A damper's rebound bleed runs down the inside of its hollow piston rod. We need the needle that meters it. Heights are from the mouth of the seat.

The seat is a cone of 60° included angle, 3.2 at the mouth, narrowing to a 2.4 orifice. Oil comes in through a 3 mm cross hole centred at 35.5 and flows down the 5 mm bore. A fixed nut at the top has an M4 x 0.5 thread from 202 to 208.5; below 202 it is bored 4.6. An O-ring, 4.5 x 1, sits at 197 to 198.5. Above, a turning spindle with a hexagon socket, 3.1 across flats, covers 209.5 to 214.5.

Three turns, in 30 clicks, must go from shut to at least 3.5 mm² open, with a positive stop at the open end. Oil pressure reaches 75 bar, and the steel rod warms by 60 K. 1,200 a year.

One click is 1.5/30 = 0.05 mm of lift on a needle some 200 mm long, so heat matters. An aluminium needle would outgrow the steel rod by 0.13 mm, more than two clicks. Stainless 420 stays within about 0.02 mm. It is turned with support, as it is so slender.

The tip is a 60° cone to match the seat. At 1.5 mm of lift it opens π × 0.75 × 1.75 = 4.1 mm².

Above the cone the needle is 3.6 mm thick for 41 mm from its tip, past the cross hole's upper edge even when shut. That leaves 9.5 mm² round it, so the seat does the metering. The rest is 4.5, to suit the O-ring.

The shoulder under the M4 thread meets the nut at 202 and stops the needle fully open. Pressure pushes it up with only 7.5 × 15.9 = 119 N. The top is a hexagon, 3 across flats and 5 long, which slides in the spindle as the needle rises.

The part in FreeCAD (millimetres):

```python
"""Rebound needle."""

from math import cos, radians, sin, tan
import FreeCAD as App
import Part
from FreeCAD import Vector

EDGE = 0.5  # broken edge
GUIDE_FLANGE = 3
SEAL_ROOM = 6
WIPER_H = 4
BUSH_L = 12
GUIDE_LIP = 1.5
BUFFER_T = 4
BUFFER_SUNK = 3
COVER_T = 1.5
PIN_L = 40.5
LEAD_IN = 1.2
TIP_IN = 8
PILOT_L = 14.5
STOP_H = 10
STOP_WEB = 3.5
JET_L = 8
JET_MOUTH = 3.2
KEY_AF = 3
KEY_D = 3.4
KEY_LEAD = 0.3
SPINDLE_END = -5.5
DRIVE_L = 5
RETAINER_STOP = 6.5
NEEDLE_D, NEEDLE_THREAD, NEEDLE_PITCH, NEEDLE_TIP, NEEDLE_ANGLE, NEEDLE_RELIEF = 4.5, 4, 0.5, 0.6, 30, 1.5
NEEDLE_NECK = 3.6
REBOUND_NECK = 41
SLOPE = 2 * tan(radians(NEEDLE_ANGLE))  # of needle and seat, on the diameter
TURNS = 3
LIFT = TURNS * NEEDLE_PITCH / 2  # the needles stand half open
CLICKER_Y = -31
BODY_Y = 119
BUSH_AT = WIPER_H + GUIDE_LIP
GUIDE_L = BUSH_AT + BUSH_L + SEAL_ROOM + COVER_T + BUFFER_SUNK
GUIDE_Y = BODY_Y - GUIDE_FLANGE
STOP_Y = GUIDE_Y + GUIDE_L - BUFFER_SUNK + BUFFER_T
PIN_Y = STOP_Y + STOP_H - STOP_WEB
END_Y = PIN_Y + PIN_L
REBOUND = dict(reach=END_Y - JET_L - CLICKER_Y, shoulder=TIP_IN - PILOT_L - RETAINER_STOP - LIFT, top=SPINDLE_END + DRIVE_L - LIFT - EDGE,
               neck=REBOUND_NECK, key=DRIVE_L, af=KEY_AF)


def turned(*corners):
    """Revolves a half section about z. A corner is (diameter, z)."""
    points = [Vector(d / 2, 0, z) for d, z in corners]
    section = Part.Face(Part.makePolygon(points + points[:1]))
    return section.revolve(Vector(0, 0, 0), Vector(0, 0, 1), 360)


def flats(af, z, h):
    """The waste around a hexagon with a corner on +x."""
    r = af / 2 / cos(radians(30))
    hexagon = [Vector(r * cos(radians(a)), r * sin(radians(a)), z) for a in range(0, 360, 60)]
    core = Part.Face(Part.makePolygon(hexagon + hexagon[:1])).extrude(Vector(0, 0, h))
    return Part.makeCylinder(af, h, Vector(0, 0, z)).cut(core)


def needle(reach, shoulder, top, neck, key, af):
    """The cone shuts a seat whose mouth is at z = -reach; the shoulder stops it fully open."""
    tip = LIFT - reach - (JET_MOUTH - NEEDLE_TIP) / SLOPE
    relief_d = NEEDLE_THREAD - 0.7
    body = turned(
        (0, tip), (NEEDLE_TIP, tip), (NEEDLE_NECK, tip + (NEEDLE_NECK - NEEDLE_TIP) / SLOPE),
        (NEEDLE_NECK, tip + neck), (NEEDLE_D, tip + neck + LEAD_IN), (NEEDLE_D, shoulder),
        (relief_d, shoulder), (relief_d, shoulder + NEEDLE_RELIEF), (NEEDLE_THREAD, shoulder + NEEDLE_RELIEF),
        (NEEDLE_THREAD, top - key - KEY_LEAD), (KEY_D, top - key),
        (KEY_D, top - KEY_LEAD), (KEY_D - 2 * KEY_LEAD, top), (0, top),
    )
    body.rotate(Vector(0, 0, 0), Vector(0, 0, 1), 30)  # the seam falls on a flat, not on a corner
    return body.cut(flats(af, top - key, key))


result = needle(**REBOUND)
Part.show(result)
```
